This is the fixed part of a drone's outer port wing, ahead of the aileron, 247 mm long; from the leading edge at its inner end, the NACA 3411 section tapers from 247 to 215 mm chord, with the outer leading edge 11 mm aft and 7 up, and the aileron's hinge runs from 194 to 186 aft, its nose radius falling from 6.6 to 5.1. An 8 mm carbon spar passes 50 aft, rising from 4 to 10 up, and a 23 x 12 mm servo, fitted from below, sits behind a pointed cover 41 x 74 mm and 1.2 thick, centred 42 out along the hinge and 71 square ahead of it, with two screws 67 apart fore and aft; its lead arrives through the inner end 123 aft. Lift with the wing tip reaches 29 N at 3 g, most of it bent into the spar; two a year, outdoors, at least mass.

The spar takes the bending, so the panel has to hold its shape and pass 29 N into the tube. Foaming PLA, printed, does that lightly and without a mould. It softens at about 55 °C, so print it white and never leave the wing in a closed car in the sun.

It prints standing on its flat rear web with the leading edge up, so the beads run along the span. The hollow ends in a pointed roof under the leading edge and needs no support. Skin and web are 0.9 mm. Two 1.8 mm end ribs and three 0.9 mm ribs between them are bored 8.3 mm and glued to the spar; a full sleeve would only add mass.

The rear web stands 0.6 mm ahead of the aileron's nose. In the underside a recess takes the cover, nearly flush at the front and 0.7 mm proud at the rear, where the skin rises, and a 35 x 56 mm window in its floor lets the servo through. Both have pointed ends, again for printing. The floor is thickened round the window, with a boss and a 1.75 mm pilot hole for each screw. A 14 mm hole in the inner rib admits the lead.

The part in FreeCAD (millimetres):

```python
"""Port outer panel, built in the aircraft's axes: x out to port, y aft, z up, with the leading edge's inner end at (464, -110.7, 127.1).
The result stands as printed: z points forward, the span lies 40 degrees off x, and the origin is the front of the aileron's nose at the inner end, 0.6 under the web."""

import math
import FreeCAD as App
import Part
from FreeCAD import Vector

SIDES = (1, -1)
SLIP = 0.3  # play of printed bores and pockets
SKIN = 0.9
BED_DIAGONAL = 40  # long pieces lie across the corners of the printer's bed
WING = ((136, -125, 118, 164, 112), (711, -100, 134, 115, 126), 0.03, 0.11)  # NACA 3411
TRAILING_EDGE = 0.9
WING_JOINTS = (WING[0][0], 215, 464, WING[1][0])
OUTER_SPAR = (8, 6, (-61, -61), (340, 726))  # outside, bore, y at the surface's inner and outer station, ends
RIB, END_RIB = 0.9, 1.8
OUTER_RIBS = (546, 601, 656)
WING_DUCT = (14, 12)
AILERON_HINGE = (83, 75)
AILERON_HORN_X = 520
HINGE_GAP = 0.6
LINK = 66
ARM_T = 1.5
SERVO_L = 22.8
SERVO_W = 12.2
SERVO_AXIS = 6.1
SERVO_TOP = 15
SERVO_MID = SERVO_AXIS - SERVO_L / 2
ARM_PLANE = SERVO_TOP - ARM_T / 2
COVER, WINDOW, COVER_T, COVER_SCREW_Y = (20.5, 19.5, 37), (17.5, 13.5, 28), 1.2, 33.5  # half width, straight, half length
TAPPING_PILOT = 1.75


def block(x, y, z):
    """A box between the limits x, y and z."""
    (x0, x1), (y0, y1), (z0, z1) = sorted(x), sorted(y), sorted(z)
    return Part.makeBox(x1 - x0, y1 - y0, z1 - z0, Vector(x0, y0, z0))


def rod(d, a, b, d_end=None):
    """A cylinder or cone from a to b."""
    way = b - a
    if d_end:
        return Part.makeCone(d / 2, d_end / 2, way.Length, a, way)
    return Part.makeCylinder(d / 2, way.Length, a, way)


def prism(points, way):
    return Part.Face(Part.makePolygon(points + points[:1])).extrude(way)


def gable(size, z0, z1):
    """An upright prism with 45 degree ends along y, which prints without support."""
    w, straight, end = size
    half = [(w, -straight), (w, straight), (w - end + straight, end), (end - straight - w, end)]
    return prism([Vector(s * u, s * v, z0) for s in SIDES for u, v in half], Vector(0, 0, z1 - z0))


def plane(origin, x_dir, z_dir):
    return App.Placement(origin, App.Rotation(x_dir, z_dir.cross(x_dir), z_dir, "ZXY"))


def moved(shape, placement):
    return shape.transformed(placement.toMatrix())


def bed(origin, up, along, turn=BED_DIAGONAL):
    """A printed piece's own frame: z is up on the printer."""
    return plane(origin, App.Rotation(up, turn).multVec(along), up)


def less(solid, *cutters):
    for cutter in cutters:
        solid = solid.cut(cutter)
    return solid


def naca(u, chord, camber, thick):
    """Height of the camber line, and half the thickness, at the share u of the chord."""
    line = camber * ((0.8 * u - u * u) / 0.16 if u < 0.4 else (0.2 + 0.8 * u - u * u) / 0.36)
    half = 5 * thick * (0.2969 * math.sqrt(u) - 0.126 * u - 0.3516 * u ** 2 + 0.2843 * u ** 3 - 0.1036 * u ** 4)
    return line * chord, half * chord + u * TRAILING_EDGE / 2


def spline(points, first, last):
    """A cubic spline through the points at the parameters 0, 1, 2 and so on, with the given rates at its ends."""
    n = len(points) - 1
    rows = [(3, 7, 2, 12)] + [(1, 4, 1, 6)] * (n - 3) + [(2, 7, 3, 12)]
    start, pole = points[0] + first * (1 / 3), points[-1] - last * (1 / 3)
    known, share, steps = start, 0, []
    for (before, here, after, scale), p in zip(rows, points[1:-1]):
        pivot = here - before * share
        known, share = (p * scale - known * before) * (1 / pivot), after / pivot
        steps.append((known, share))
    poles = [points[-1], pole]
    for known, share in reversed(steps):
        pole = known - pole * share
        poles.append(pole)
    poles += [start, points[0]]
    curve = Part.BSplineCurve()
    curve.buildFromPolesMultsKnots(poles[::-1], [4] + [1] * (n - 1) + [4], [float(k) for k in range(n + 1)], False, 3)
    return curve.toShape()


def foil(lead, trail, camber, thick, wall=0):
    """An aerofoil section, or the outline of the room inside its skin."""
    run = trail - lead
    chord = run.Length
    aft = run * (1 / chord)
    up = Vector(1, 0, 0).cross(aft)
    end = 1.0
    while wall and naca(end, chord, camber, thick)[1] < wall + 0.15:
        end -= 0.002

    def point(t):
        u = end * (1 - math.cos(math.pi * t / 2))
        line, half = naca(u, chord, camber, thick)
        return lead + aft * (u * chord) + up * (line + math.copysign(half, t))

    def offset(t):
        along = (point(min(t + 0.01, 1)) - point(max(t - 0.01, -1))).normalize()
        return point(t) + (aft * along.dot(up) - up * along.dot(aft)) * wall

    def skin(t):
        """The lower skin from t = -1, or the upper one from t = 0."""
        rates = [(offset(min(u + 0.005, 1)) - offset(max(u - 0.005, -1))) * (1 / (14 * 0.005 * (2 - abs(u)))) for u in (t, t + 1)]
        return spline([offset(t + k / 14) for k in range(15)], *rates)

    top, bottom = offset(1), offset(-1)
    if wall:
        back = Part.LineSegment(top, bottom)
    else:
        back = Part.Arc(top, (top + bottom) * 0.5 + aft * (0.4 * TRAILING_EDGE), bottom)
    return Part.Wire([skin(-1), skin(0), back.toShape()])


def station(surface, x):
    inner, outer, camber, thick = surface
    _, lead_y, lead_z, trail_y, trail_z = (a + (b - a) * (x - inner[0]) / (outer[0] - inner[0]) for a, b in zip(inner, outer))
    return Vector(x, lead_y, lead_z), Vector(x, trail_y, trail_z), camber, thick


def inside(surface, x, y):
    """The point midway between the skins, and half their distance."""
    lead, trail, camber, thick = station(surface, x)
    u = (y - lead.y) / (trail.y - lead.y)
    line, half = naca(u, trail.y - lead.y, camber, thick)
    return Vector(x, y, lead.z + (trail.z - lead.z) * u + line), half


def panel(surface, x0, x1, wall=0):
    return Part.makeLoft([foil(*station(surface, x), wall) for x in (x0, x1)], True, True)


def cells(surface, x0, x1):
    """The room between a panel's end ribs, with a pointed roof under the leading edge, which prints without support."""
    a, b = (inside(surface, x, station(surface, x)[0].y + 1.5 * SKIN)[0] for x in (x0, x1))
    gabled = prism([a + Vector(0, y, z) for y, z in ((0, 0), (40, 50), (400, 50), (400, -50), (40, -50))], b - a)
    return panel(surface, x0 + END_RIB, x1 - END_RIB, SKIN).common(gabled)


def rib(x, t=RIB):
    return block((x - t / 2, x + t / 2), (-200, 800), (-50, 200))


def spar_point(surface, spar, x):
    (x0, x1), (y0, y1) = (surface[0][0], surface[1][0]), spar[2]
    return inside(surface, x, y0 + (y1 - y0) * (x - x0) / (x1 - x0))[0]


def spar_ends(surface, spar, past=0):
    a, b = (spar_point(surface, spar, x) for x in spar[3])
    way = (b - a).normalize()
    return a - way * past, b + way * past


def duct_point(x):
    return inside(WING, x, WING_DUCT[1])[0]


def wing_duct(x0, x1, d=WING_DUCT[0]):
    return rod(d, duct_point(x0), duct_point(x1))


class Hinge:
    """A control surface's hinge. Its frame has x along the hinge, its origin over the horn, and the servo's axis at y = -LINK."""

    def __init__(self, surface, span, hinge_y, horn_x):
        self.surface, self.span = surface, span
        (a, ra), (b, rb) = (inside(surface, x, y) for x, y in zip(span, hinge_y))
        length = (b - a).Length
        along = (b - a) * (1 / length)
        origin = a + along * ((horn_x - a.x) / along.x)
        servo, half = inside(surface, horn_x - ARM_PLANE, origin.y - LINK)
        servo = Vector(horn_x, servo.y, servo.z + SERVO_W / 2 + COVER_T - half)
        self.frame = plane(origin, along, along.cross(origin - servo).normalize())
        start = (a - origin).dot(along)
        self.nose = self.frame * plane(Vector(start, -ra, 0), Vector(1, (ra - rb) / length, 0).normalize(), Vector(0, 0, 1))
        self.bay = self.frame * App.Placement(Vector(-ARM_PLANE, SERVO_MID - LINK, -SERVO_W / 2), App.Rotation())


AILERON = Hinge(WING, WING_JOINTS[2:], AILERON_HINGE, AILERON_HORN_X)
OUTER_BED = bed(
    AILERON.nose.Base,
    AILERON.nose.Rotation.multVec(Vector(0, -1, 0)),
    AILERON.nose.Rotation.multVec(Vector(1, 0, 0)),
)


def hinged_panel(hinge, ribs, cuts):
    """The fixed panel ahead of a control surface: ribbed cells, a flat rear web, and a servo bay in the underside."""
    x0, x1 = hinge.span
    bay = hinge.bay

    def ahead(gap):
        return moved(block((-50, 400), (-400, -gap), (-50, 50)), hinge.nose)

    def on_screws(d, z0, z1, d_end=None):
        return [moved(rod(d, Vector(0, s * COVER_SCREW_Y, z0), Vector(0, s * COVER_SCREW_Y, z1), d_end), bay) for s in SIDES]

    flange = moved(gable((COVER[0] + 2, COVER[1] + 1, COVER[2] + 3), -6, 2), bay)
    bosses = on_screws(18.6, -2, 5, 4.6)
    fixed = panel(hinge.surface, x0, x1).common(ahead(HINGE_GAP)).Solids[0]
    root = min(fixed.Faces, key=lambda f: f.CenterOfMass.x)
    fixed = fixed.makeChamfer(0.5, sorted(root.Edges, key=lambda e: e.Length)[-2:])

    rooms = less(cells(hinge.surface, x0, x1).common(ahead(HINGE_GAP + SKIN)), *ribs, flange, *bosses).Solids

    # the rooms are closed voids within the skin
    shells = [fixed.Shells[0]]
    for room in rooms:
        void = room.Shells[0]
        void.reverse()
        shells.append(void)
    fixed = Part.makeSolid(Part.makeCompound(shells))

    return less(
        fixed,
        moved(gable([v + SLIP for v in COVER], -8, 0), bay),
        moved(gable(WINDOW, -1, 8), bay),
        *on_screws(TAPPING_PILOT, -1, 7),
        *cuts,
    )


def outer_panel():
    x = WING_JOINTS[2]
    return hinged_panel(AILERON, [rib(x) for x in OUTER_RIBS], [rod(OUTER_SPAR[0] + SLIP, *spar_ends(WING, OUTER_SPAR, 0.5)), wing_duct(x - 1, x + 5)])


part = outer_panel()

result = moved(part, OUTER_BED.inverse())
Part.show(result)
```
